- Function: one of two parallel side members of a swinging lever that carries weight plates.
- Datum: the pivot axis, with distances forward along the member. Its own axis is 71 mm from the machine's centre plane.
- Rear: meets a steel cross tube, 60.3 mm across, on the pivot axis.
- Front: at 988 mm it meets a 60.3 mm tube that turns 45° inward.
- Steel posts stand on top at 661 mm (38.1 mm across, carries the plates) and 795 mm (50.8 mm across).
- Load: 1,470 N down at 661 mm, held by the pivot and by an upward pull as far ahead as 1,334 mm.
- Fixed uprights stand with their inner faces 126.7 mm from the centre plane. Fingers need a 25 mm gap.
- Sweat, chalk, indoor air.
- 240 a year.

The gap leaves 126.7 - 25 - 71 = 30.7 mm for the radius. Tube of 60.3 mm just fits, and it matches the tubes at both ends.

The worst bending is under the plates' post: 1,470 × 661 × 673 / 1,334 = 490 N m. With a 3 mm wall the tube has 7,380 mm³, so the weld there sees 66 MPa. A 48.3 x 3 mm tube would see about 108 MPa in every squat. I use S355 for the reserve.

The front end is mitred at 22.5°, half the turn, so both tubes show the same oval. The rear end is coped at a radius of 30.2 mm. Its tips stop 14 mm short of the pivot axis, which avoids thin points that would burn away in welding. Both ends are closed, so a 4 mm vent is drilled on the inner side, 80 mm from the pivot.

CAD program (FreeCAD, mm):

```python
"""Lever tube."""

import math

import FreeCAD as App
import Part
from FreeCAD import Vector

VENT_D, VENT_AT = 4, 80  # lets the air out of the closed tube during welding
LEVER_D, LEVER_L, LEVER_EAR, NOSE_V = 60.325, 988, 14, 45
LEVER_WALL = 3

start = Vector(LEVER_EAR, 0, 0)
length = LEVER_L + LEVER_D - LEVER_EAR
tube = Part.makeCylinder(LEVER_D / 2, length, start, Vector(1, 0, 0)).cut(
    Part.makeCylinder(LEVER_D / 2 - LEVER_WALL, length, start, Vector(1, 0, 0))
)

# mitre at the nose
slant = LEVER_D * math.tan(math.radians(NOSE_V / 2))
mitre = Part.Face(Part.makePolygon([
    Vector(LEVER_L - slant, -LEVER_D, -LEVER_D),
    Vector(LEVER_L + 2 * LEVER_D, -LEVER_D, -LEVER_D),
    Vector(LEVER_L + 2 * LEVER_D, LEVER_D, -LEVER_D),
    Vector(LEVER_L + slant, LEVER_D, -LEVER_D),
    Vector(LEVER_L - slant, -LEVER_D, -LEVER_D),
])).extrude(Vector(0, 0, 2 * LEVER_D))

# the saddle in which a tube of the same diameter lies
cope = Part.makeCylinder(LEVER_D / 2, 2 * LEVER_D, Vector(0, -LEVER_D, 0), Vector(0, 1, 0))

vent = Part.makeCylinder(VENT_D / 2, LEVER_D, Vector(VENT_AT, 0, 0), Vector(0, -1, 0))

result = tube.cut(mitre).cut(cope).cut(vent)
Part.show(result)
```
